Bare aluminium fingers slip on our samples, so each finger of the gripper needs a grip surface. Two per robot, 80 a year, and they will be replaced as they wear.

The finger ends in a flat 22 mm wide and 28 mm long, with corners rounded to 4 mm. With the gripper shut, the two flats stand 4 mm apart, and the grip surfaces should then just meet. Nothing may stick out past the flat, because the fingers reach into tight places.

They grip round bosses of 44 or 46 mm, in aluminium or plastic, sometimes with a film of cutting oil. Each finger presses with 133 N, at most 183 N. The heaviest part weighs 5 kg and hangs between the fingers by friction alone.

To hold 5 kg, the two pads need a friction of 49 / (2 × 133) = 0.18. Clean rubber gives well over that, which leaves something for oil and for acceleration; the oily case has to be tried.

NBR is the choice because cutting oil doesn't swell it, as it would EPDM or natural rubber.

The pad is flat and the numbers are small, so it is die cut from 2 mm sheet and glued to the finger. A worn pad is peeled off and replaced. The thickness follows from the gap: two pads of 2 mm fill the 4 mm between the flats.

It covers the whole flat, 22 × 28 mm with 4 mm corners, and doesn't overhang, so no edge can catch and peel. Pressed on a flat part, it sees at most 183 N on 602 mm², or 0.3 MPa. On a round boss the rubber gives, and turns a line of contact into a strip.

The part in CadQuery (millimetres):

```python
"""Finger pad."""

import cadquery as cq

T = 8
NECK = 182
TIP = 210
TIP_W = 22
PAD = 2
PAD_Z = -(TIP + NECK) / 2

pad = (
    cq.Workplane("XY", origin=(0, PAD_Z, T))
    .rect(TIP_W, TIP - NECK)
    .extrude(PAD)
    .edges("|Z")
    .fillet(4)
)

result = pad
```
